- Job: joins the lid of a combat robot's flat box to its right wall, and ties two corner posts together.
- Datum: the rail's outer top corner, at the middle of its length.
- Lid: 5 mm thick, lies on top. M4 screws come down 8 and 129 mm forward of the datum, 11 mm inboard. It comes off between fights, with access from above only.
- Side wall: 5 mm thick, flat against the outside. M4 screws at 90 mm each way, 10 mm down.
- Corner posts: inside the rail, joined to it at 163.5 mm each way, 10 mm down.
- End walls: inner faces at 175 mm each way. Along each runs a cross rail whose top leg is 1.5 mm thick, level with the lid's underside and 18 mm wide; it starts 1.75 mm inboard of the datum.
- Load: a quarter of a 65 N opponent on the lid, 16 N.
- One a year.

Two panels meet here at a right angle, so stock angle does the job with no bending. I saw it from 18 x 18 x 1.5 aluminium, 349.5 mm long, which leaves 0.25 mm at each end wall. With 16 N at mid-span it sags about 0.13 mm.

The top leg would clash with the cross rails, so it is notched 18.25 mm at both ends, and only the upright leg runs through to the posts.

The lid must come off from above, and a 1.5 mm leg holds only about two M4 threads. The two lid holes are therefore 5.4 mm, for self-clinching nuts. The wall's screws get plain 4.5 mm holes.

Blind rivets join the posts. Their 3.3 mm holes are countersunk to 6.7 mm on the outside, so that the wall lies flat over the heads. A drilling jig sets all the holes.

The part in FreeCAD (millimetres):

```python
"""Top right rail, drawn upside down.

The origin is the datum; X points aft, Y inboard and Z down. UP is the drawing's, not the robot's.
"""

import math
import FreeCAD as App
import Part
from FreeCAD import Vector

CLEAR = {2: 2.4, 3: 3.4, 4: 4.5, 5: 5.5, 6: 6.6}  # ISO 273 medium
CLINCH_HOLE = 5.4
RIVET_HOLE = 3.3
RIVET_SINK = 6.7
RIVET_ANGLE = 120
SIDES = (1, -1)  # aft and forward half of the rail
BODY = 360
PANEL = 5
PANEL_GAP = 0.25
FRAME = BODY - 2 * PANEL
INFILL = FRAME - 2 * PANEL_GAP  # lid, floor and side walls lie between the other walls
LEG, WALL = 18, 1.5  # the frame's angle
NOTCH = LEG + PANEL_GAP
UPRIGHT_LINE, FLAT_LINE = 10, 11  # hole lines, from the angle's heel
RIVET_AT = FRAME / 2 - WALL - UPRIGHT_LINE
WALL_SCREW_AT = 90
RIGHT_LID_AT = (8, 129)
UP = Vector(0, 0, 1)
LEFT = Vector(0, 1, 0)


RAIL_UPRIGHT = [(a * WALL_SCREW_AT, UPRIGHT_LINE, CLEAR[4], 0) for a in SIDES] + [(a * RIVET_AT, UPRIGHT_LINE, RIVET_HOLE, RIVET_SINK) for a in SIDES]


def flat_holes(places, d):
    return [(x, FLAT_LINE, d, 0) for x in places]


TOP_RIGHT_RAIL = dict(length=INFILL, flat=flat_holes([-x for x in RIGHT_LID_AT], CLINCH_HOLE), upright=RAIL_UPRIGHT, notch=NOTCH)


def angle(length, flat, upright, leg=LEG, notch=0):
    upright_leg = Part.makeBox(length, WALL, leg, Vector(-length / 2, 0, 0))
    # the flat leg gives way to the cross rail
    flat_leg = Part.makeBox(length - 2 * notch, leg, WALL, Vector(notch - length / 2, 0, 0))
    part = upright_leg.fuse(flat_leg).removeSplitter()

    holes = []
    for place, axis, d, sink in [(Vector(x, y, 0), UP, d, sink) for x, y, d, sink in flat] + [(Vector(x, 0, z), LEFT, d, sink) for x, z, d, sink in upright]:
        holes.append(Part.makeCylinder(d / 2, WALL, place, axis))
        if sink:
            depth = sink / 2 / math.tan(math.radians(RIVET_ANGLE / 2))
            holes.append(Part.makeCone(sink / 2, 0, depth, place, axis))
    for hole in holes:
        part = part.cut(hole)
    return part


result = angle(**TOP_RIGHT_RAIL)
Part.show(result)
```
